- Cushions the end of travel in a powered ankle: a steel crank strikes two of these side by side.
- Energy: 3.6 J for the pair, at full speed.
- Datum: the crank's flat face at first touch, centred 23 mm from the crank's axis. The face is 6.8 mm thick.
- After first touch the crank turns 9.2° further before metal stops it.
- Behind the pad, 9 mm from the datum, is an aluminium face. A slot of any outline may be cut there, up to 5 mm deep, open at one side, where a washer closes it.
- Gear grease reaches it.
- Staff must be able to replace it. 10 a year.

At 23 mm radius, 9.2° is 3.7 mm of squeeze. Each pad takes 1.8 J over that, a mean force of about 490 N. Polyurethane of 95 Shore A is firm enough for this, bears grease, and can be milled from 10 mm sheet, so no mould is needed.

The pad is 13 mm thick and 15 mm wide. Four of the 13 mm sit in the slot, whose walls keep them from bulging, and 9 mm stand out. These 9 mm take nearly all the squeeze, and 3.7 mm is 41% of them. For polyurethane this hard about 25% is the usual limit where the squeeze comes at every step. Here the crank meets the pads only 0.5° past the ankle's working range, so the deep squeeze is rare, but it will wear them, and staff must look at them and replace any that is cracked or stays flattened.

Glue would make replacement a chore. Two round ears, 3 mm across, stand out 1.2 mm at the foot of the pad and lock it into a slot of the same outline. It slides in from the open side and cannot be pulled off its seat. The profile is constant through the sheet, so one contour cut makes it.

The model, in CadQuery:

```python
"""Stop pad. Polyurethane of 95 Shore A: the pair takes 3.6 J at full speed before metal stops the crank.
y = 0 is the slot's floor; the brief's datum, the crank's face at first touch, is y = 13."""

import cadquery as cq

STOP_PAD = (15, 13, 10)
PAD_ROOT_R = 2.6
PAD_EAR_D = 3
PAD_EAR_OUT = 1.2


def pad_ears(pad):
    return [(s * (pad[0] / 2 + PAD_EAR_OUT - PAD_EAR_D / 2), PAD_EAR_D / 2) for s in (-1, 1)]


ears = cq.Workplane("XY").pushPoints(pad_ears(STOP_PAD)).circle(PAD_EAR_D / 2).extrude(STOP_PAD[2])

# A pad and its groove, whose floor is y = 0. The two ears lock it in.
pad = (
    cq.Workplane("XY")
    .box(*STOP_PAD, centered=(True, False, False))
    .edges("|Z and <Y")
    .fillet(PAD_ROOT_R)
    .edges("|Z and >Y")
    .fillet(1)
    .union(ears)
)

result = pad
```
